This is the uppermost cross member of a welded back frame on a load-carrying exoskeleton. It holds the upper clamps of two shoulder booms. Positions count along the member from its middle.

- Two posts of 38.1 × 19.05 mm aluminium tube, centred at ±155 mm, are welded to its underside; their 38.1 mm side runs front to back.
- At each end a clamp plugs in with a tang 12.7 mm high and 31.75 mm deep, from 150 mm out to 195 mm. It has an M6 thread from above at 182 mm.
- The boom's axis lies at 228 mm, and pulls the clamp forward there with 1.65 kN.
- A shoulder strap is screwed down on top at ±116 mm with M4. Cloth lies over this place, so nothing may stand up under the strap.
- Indoor use, dusty; 30 a year.

The pull acts forward, so the section should be deep from front to back. I take the same 38.1 × 19.05 mm tube as the posts, in 6061-T6 that welds to them, with a 3 mm wall. Its bore of 32.1 × 13.05 mm takes the tang with 0.35 mm of play.

From the boom to the post's outer face is 63.5 mm: 1,650 N × 0.0635 m = 105 N m. On 2,720 mm³ that is 39 MPa, which leaves reserve even in metal softened by the weld.

The tube is sawn to 390 mm, so it ends where the tang's full section does. All four holes are in the top face and go through one wall, so one jig position drills them. Two of 6.6 mm pass the clamps' M6 screws. Two of 6 mm, countersunk 1 mm, take M4 rivet nuts whose heads lie flush under the straps. It is powder-coated after welding.

The model, in FreeCAD:

```python
"""Top rail. It lies along z, from its middle; its top face looks toward -x."""

import FreeCAD as App
import Part
from FreeCAD import Vector

X = Vector(1, 0, 0)
SIDES = {1: "left", -1: "right"}
CLEAR = {3: 3.4, 4: 4.5, 5: 5.5, 6: 6.6, 8: 9}
RIVET_NUT = {4: (6, 10), 5: (7, 11)}
TUBE_W = 19.05
TUBE_D = 38.1
WALL = 3
RAIL_HALF = 195
CLAMP_SCREW_X = 182
SHOULDER_X = 116


def drilled(at, along, d, depth, mouth=0):
    start = -0.5
    base = at + along * start
    hole = Part.makeCylinder(d / 2, depth - 2 * start, base, along)
    if mouth:
        sink = mouth - start
        hole = hole.fuse(Part.makeCone(d / 2 + sink, d / 2, sink, base, along))
    return hole


def nut_hole(at, along, d):
    """For a countersunk rivet nut in a tube's wall."""
    return drilled(at, along, RIVET_NUT[d][0], WALL, mouth=1)


LEG_TUBE = TUBE_W, TUBE_D, WALL, 2


def sawn(section, ends, holes):
    """A drilled length of tube along z."""
    w, h, wall, r = section
    length = ends[1] - ends[0]
    piece = Part.makeBox(w, h, length, Vector(-w / 2, -h / 2, ends[0]))
    piece = piece.makeFillet(r, [e for e in piece.Edges if e.BoundBox.ZLength > length / 2])
    x, y = w / 2 - wall, h / 2 - wall
    bore = Part.makeBox(2 * x, 2 * y, length + 2, Vector(-x, -y, ends[0] - 1))
    piece = piece.cut(bore)
    for hole in holes:
        piece = piece.cut(hole)
    return piece


CLAMP_HOLES = [drilled(Vector(-TUBE_W / 2, 0, s * CLAMP_SCREW_X), X, CLEAR[6], WALL) for s in SIDES]
TOP_RAIL_CUT = LEG_TUBE, (-RAIL_HALF, RAIL_HALF), CLAMP_HOLES + [nut_hole(Vector(-TUBE_W / 2, 0, s * SHOULDER_X), X, 4) for s in SIDES]

result = sawn(*TOP_RAIL_CUT)
Part.show(result)
```
